This piece carries the soft seat of a gas regulator and seals it to the body.

- Datum: the flat floor of a 15 mm bore, z = 0, with an 8 mm gas well below.
- A PTFE ring, 12 x 1.5 mm, seals on that floor. It wants a room 1.6 mm wide and 1.2 mm high, against the bore's wall.
- Seat: a PCTFE ring, 8.95 mm outside, 4.2 mm bore, 2.54 mm thick. Its rim must be nipped by 0.03 to 0.13 mm, so that no gas passes round it.
- A screwed nozzle clamps from above: its flat face stops at z = 10, inside a cup of 11 mm bore whose lip ends at z = 3.5.
- A poppet head, 7.1 mm over its corners, slides inside below the seat.
- Gas at 34.5 bar lifts on the 15 mm bore with 610 N. Oxygen service.
- 3,000 a year.

The clamp has to end on metal, or the nip would depend on how hard the nozzle is tightened. So the holder is a stiff turned sleeve of 316, 10 mm high, that stands on the floor and takes the nozzle on its rim.

A 2.46 mm deep room, 9 mm across, takes the 2.54 mm seat. The seat stands 0.08 mm proud and is pressed flush. With room depth and seat thickness each within 0.025 mm, the nip stays between 0.03 and 0.13 mm. The ledge under it is 0.9 mm wide.

Below the ledge, a 7.2 mm bore guides the poppet's corners with 0.1 mm of play.

At the foot, an 11.8 mm tip 1.2 mm high forms the inner wall of the seal's room, and a 14.9 mm flange above closes it. The flange ends at 3 mm, clear of the nozzle's lip. The upper sleeve is 10.9 mm across and centres the nozzle's cup.

CAD program (CadQuery, mm):

```python
"""Seat holder."""

import cadquery as cq

EDGE = 0.3  # broken edges
FINE = 1  # pitch of all metric fine threads
O_DEPTH = 1.2
O_WIDTH = 1.6
PLUG_THREAD = 16
HOLDER_H = 10
HOLDER_D = 14.9
HOLDER_BORE = 7.2
CUP_D = 11
HOLDER_TIP = PLUG_THREAD - FINE - 2 * O_WIDTH
SEAT_D = 9
SEAT_T = 2.54
SEAT_NIP = 0.08
LEDGE_AT = HOLDER_H - SEAT_T + SEAT_NIP
HOLDER = [(HOLDER_TIP - EDGE, 0), (HOLDER_TIP, EDGE / 2), (HOLDER_TIP, O_DEPTH), (HOLDER_D, O_DEPTH), (HOLDER_D, 3),
          (CUP_D - 0.1, 3), (CUP_D - 0.1, HOLDER_H - EDGE), (CUP_D - 0.1 - 2 * EDGE, HOLDER_H)]
SEAT_ROOM = [(SEAT_D + EDGE, HOLDER_H), (SEAT_D, HOLDER_H - EDGE), (SEAT_D, LEDGE_AT), (HOLDER_BORE, LEDGE_AT), (HOLDER_BORE, 0)]


def half(section):
    """The half profile between a section and the Z axis."""
    points = [(0, section[0][1]), *section, (0, section[-1][1])]
    return cq.Workplane("XZ").polyline([(d / 2, z) for d, z in points]).close()


holder = half(HOLDER).revolve(360, (0, 0, 0), (0, 1, 0))
seat_room = half(SEAT_ROOM).revolve(360, (0, 0, 0), (0, 1, 0))

result = holder.cut(seat_room)
```
